The worm shaft of a hand-cranked rotary table runs in this bearing, which must also let the user draw the worm out of teeth that engage 1.6 mm, and take up wear. Measured from the point of mesh, the housing has a 20 mm bore from 13 to 52 mm, centred 0.6 mm farther from the wheel than the working shaft and 1.1 mm lower, and at 44 mm an M6 screw with a 4 mm dog point and an oil feed enter it. The 9.98 mm shaft pushes with 520 N on 16 mm washers at 19 and 61.5 mm, the outer one followed by a 16 mm nut neck, and a 37 mm dial that starts at 65.7 mm needs a mark to be read against; make 1,000 a year.

The two centres are 1.25 mm apart, so the bore is eccentric by that much and turning the sleeve moves the worm. A third of a turn takes it from 0.6 mm inside the housing bore's centre to 1.25 mm outside: 1.9 mm, enough to free 1.6 mm of tooth. Smaller turns take up wear.

A groove 4.2 mm wide takes the dog point at any angle. It also leads oil round to a 2.5 mm cross hole into the bearing. At its 17 mm diameter, the thinnest wall is still 8.5 − 5 − 1.25 = 2.25 mm.

Outside the housing, a fluted 37.6 mm collar gives the fingers a grip. It is centred on the shaft, not on the body, so its 37 mm end band lines up with the dial and carries the index line. A 17 mm recess holds washer and nut neck.

Speeds are those of a hand crank, so free-cutting steel serves, turned and reamed.

CAD program (CadQuery, mm):

```python
"""Sleeve. Eccentric bearing of the worm; its knurled collar sets the mesh or throws it out, and carries the dial's index line.

z counts from the point of mesh along the shaft, x points away from the wheel and y up. The sleeve is drawn SLEEVE_TURN degrees short of its working position:
turned that far counterclockwise, as seen from the dial, it has the index line on top."""

from math import cos, radians, sin
import cadquery as cq

PLAY = 0.04
END_PLAY = 0.01
EDGE = 0.5  # broken edges
BOSS_END = 52
OIL_WAY = 2.5
TICK_D, TICK_DEPTH, TICKS = 1, 0.15, (4.5, 3)  # engraver, depth, long and short lines
SLEEVE_AT = 19
SHAFT_D = 10
SHIM_D, SHIM_T = 16, 1
SLEEVE_D = 20
SLEEVE_SCREW_AT = 44
SLEEVE_GROOVE_D = 17
THROW, SLEEVE_TURN = 1.25, 30  # a third of a turn of the sleeve takes the worm out of mesh
DIAL_D = 37
COLLAR_BAND = 3.5
COLLAR_END = 65.5
KNURL_LINES = 72
COLLAR_D, FLUTE_D, FLUTE_DEPTH = 37.6, 3, 0.2  # straight knurl of the collar
NUT_AT = 62.5
SHIM_SEAT = NUT_AT - SHIM_T - END_PLAY
GROOVE_W = 4.2


def polar(r, angle):
    return r * cos(radians(angle)), r * sin(radians(angle))


def turned(profile):
    """A body of revolution from its (radius, z) outline."""
    return cq.Workplane("XZ").polyline(profile).close().revolve(360, (0, 0, 0), (0, 1, 0))


def rod(d, z0, z1, edge0=EDGE, edge1=EDGE):
    """The outline of one chamfered diameter, from z0 to z1."""
    points = [(d / 2 - edge0, z0), (d / 2, z0 + edge0), (d / 2, z1 - edge1), (d / 2 - edge1, z1)]
    return list(dict.fromkeys(points))


SLEEVE_GROOVE = (SLEEVE_SCREW_AT - GROOVE_W / 2, SLEEVE_SCREW_AT + GROOVE_W / 2)
SLEEVE_PROFILE = [*rod(SLEEVE_D - PLAY, SLEEVE_AT, SLEEVE_GROOVE[0], EDGE, 0), *rod(SLEEVE_GROOVE_D, *SLEEVE_GROOVE, 0, 0),
                  *rod(SLEEVE_D - PLAY, SLEEVE_GROOVE[1], BOSS_END, 0, 0)]
COLLAR_PROFILE = [*rod(COLLAR_D, BOSS_END, COLLAR_END - COLLAR_BAND - EDGE, EDGE, 0), *rod(DIAL_D, COLLAR_END - COLLAR_BAND, COLLAR_END, 0, 0)]
DIAL_INDEX = polar((DIAL_D + TICK_D) / 2 - TICK_DEPTH, 90 - SLEEVE_TURN)

body = turned([(0, SLEEVE_AT), *SLEEVE_PROFILE, (0, BOSS_END)])
sleeve = (
    turned([(0, BOSS_END), *COLLAR_PROFILE, (0, COLLAR_END)])
    .copyWorkplane(cq.Workplane("XY", origin=(0, 0, COLLAR_END)))
    .polarArray((COLLAR_D + FLUTE_D) / 2 - FLUTE_DEPTH, 0, 360, KNURL_LINES)
    .hole(FLUTE_D, COLLAR_END - BOSS_END)
    .union(body.translate((0, -THROW, 0)))
)
sleeve = (
    sleeve.copyWorkplane(cq.Workplane("XY", origin=(0, 0, COLLAR_END)))
    .pushPoints([(0, 0)])
    .hole(SHAFT_D, COLLAR_END)
    .pushPoints([(0, 0)])
    .hole(SHIM_D + 1, COLLAR_END - SHIM_SEAT)
    .pushPoints([DIAL_INDEX])
    .hole(TICK_D, TICKS[1])
    .copyWorkplane(cq.Workplane("YZ", origin=(SLEEVE_D / 2, 0, SLEEVE_SCREW_AT)))
    .pushPoints([(0, 0)])
    .hole(OIL_WAY, SLEEVE_D / 2)
)

result = sleeve
```
